- Carries one hose and two cables beside a spray machine's frame while their loop rolls back and forth on it.
- Datum: the top outer edge of the frame's side rail. The rail's face has a T-slot 20 mm below it, for M6 nuts.
- A slide sits on the rail and overhangs its face by 8 mm, from the datum upward.
- Lines lie 52, 74 and 90 mm out; diameters 24, 14 and 12 mm.
- A clamp bar, 28 to 109 mm out and 30 mm long, holds them near the front end; it has M5 threads at 34 and 103 mm.
- Moving lines leave over both ends, where 106 mm edge protectors are pushed on; their sprung jaws stand 1.8 mm apart.
- Weight of the lines: about 30 N. 12 a year.

The slide's overhang decides the shape. A flange folded upward would hit it, so the mounting flange goes down the rail's face and the floor passes 2 mm beneath the slide. The outer edge is folded up 34 mm to keep the rolling lines in.

It is 2 mm 5052 sheet, laser cut with two bends, which takes the edge protectors and bends without cracking at a 2 mm inner radius. The floor is 116 mm wide overall and leaves 108 mm flat between bends, enough for the 106 mm protectors. It is 500 mm long.

Two 6.6 mm holes, 340 mm apart, meet the slot 16 mm below the underside of the floor. Two 5.5 mm holes for the clamp stand 60 mm from the front end, so the clamp and the edge protector don't meet. 30 N at mid floor is only 5 MPa in the bend. Free corners are rounded 4 mm.

The part in FreeCAD (millimetres):

```python
"""Hose trough. x runs outward from the rail's face, y from mid length toward the front end, z up from the floor's underside, which lies 4 mm below the datum."""

import FreeCAD as App
import Part
from FreeCAD import Vector

X = Vector(1, 0, 0)
Z = Vector(0, 0, 1)
CLEAR = {3: 3.4, 4: 4.5, 5: 5.5, 6: 6.6, 8: 9.0}


def grid(xs, ys, zs):
    return [Vector(x, y, z) for x in xs for y in ys for z in zs]


PROFILE = 40
HALF = PROFILE / 2
FRAME_TOP = 1210
TOP_Z = FRAME_TOP - PROFILE
TROUGH_Z = FRAME_TOP - 4
TROUGH_Y = 205
TROUGH_STATIONS = (60, 400)
TROUGH_CLAMP_Y = 15
CABLE_CLAMP_HOLES = (34, 103)

SHEET_CORNER = 4
SHEET_T = 2
INNER_RADIUS = 2
OUTER_RADIUS = INNER_RADIUS + SHEET_T
TROUGH_WIDTH = 500  # along y
TROUGH_DEPTH = 116  # along x
BOTTOM, TOP = -32, 34


def outline(points, y):
    """A face at y through points (x, z) or (x, z, corner radius). The last point is a square corner."""
    corners = [Vector(p[0], y, p[1]) for p in points]
    edges = []
    last = corners[-1]
    for k, p in enumerate(points):
        corner = corners[k]
        if len(p) == 2:
            edges.append(Part.LineSegment(last, corner).toShape())
            last = corner
            continue
        r = p[2]
        back = (corners[k - 1] - corner).normalize() * r
        ahead = (corners[(k + 1) % len(corners)] - corner).normalize() * r
        start, end = corner + back, corner + ahead
        middle = corner + (back + ahead) * (1 - 0.5 ** 0.5)
        edges.append(Part.LineSegment(last, start).toShape())
        edges.append(Part.Arc(start, middle, end).toShape())
        last = end
    return Part.Face(Part.Wire(edges))


# The section of the bent sheet, with its inner and outer radii.
RIB = [
    (0, BOTTOM),
    (0, SHEET_T, OUTER_RADIUS),
    (TROUGH_DEPTH - SHEET_T, SHEET_T, INNER_RADIUS),
    (TROUGH_DEPTH - SHEET_T, TOP),
    (TROUGH_DEPTH, TOP),
    (TROUGH_DEPTH, 0, OUTER_RADIUS),
    (SHEET_T, 0, INNER_RADIUS),
    (SHEET_T, BOTTOM),
]

TROUGH_SPOTS = grid([0], [TROUGH_Y - y for y in TROUGH_STATIONS], [TOP_Z + HALF - TROUGH_Z])
TROUGH_HOLES = [
    (TROUGH_SPOTS, X, CLEAR[6]),
    (grid(CABLE_CLAMP_HOLES, [TROUGH_Y - TROUGH_CLAMP_Y], [0]), Z, CLEAR[5]),
]


def make_hose_trough():
    piece = outline(RIB, -TROUGH_WIDTH / 2).extrude(Vector(0, TROUGH_WIDTH, 0))

    # Round the free corners of both flanges
    corners = [
        e for e in piece.Edges
        if abs(e.Length - SHEET_T) < 1e-4
        and abs(abs(e.CenterOfMass.y) - TROUGH_WIDTH / 2) < 1e-4
        and min(abs(e.CenterOfMass.z - BOTTOM), abs(e.CenterOfMass.z - TOP)) < 1e-4
    ]
    piece = piece.makeFillet(SHEET_CORNER, corners)

    holes = [
        Part.makeCylinder(d / 2, SHEET_T, spot, along)
        for spots, along, d in TROUGH_HOLES
        for spot in spots
    ]
    return piece.cut(holes)


result = make_hose_trough()
Part.show(result)
```
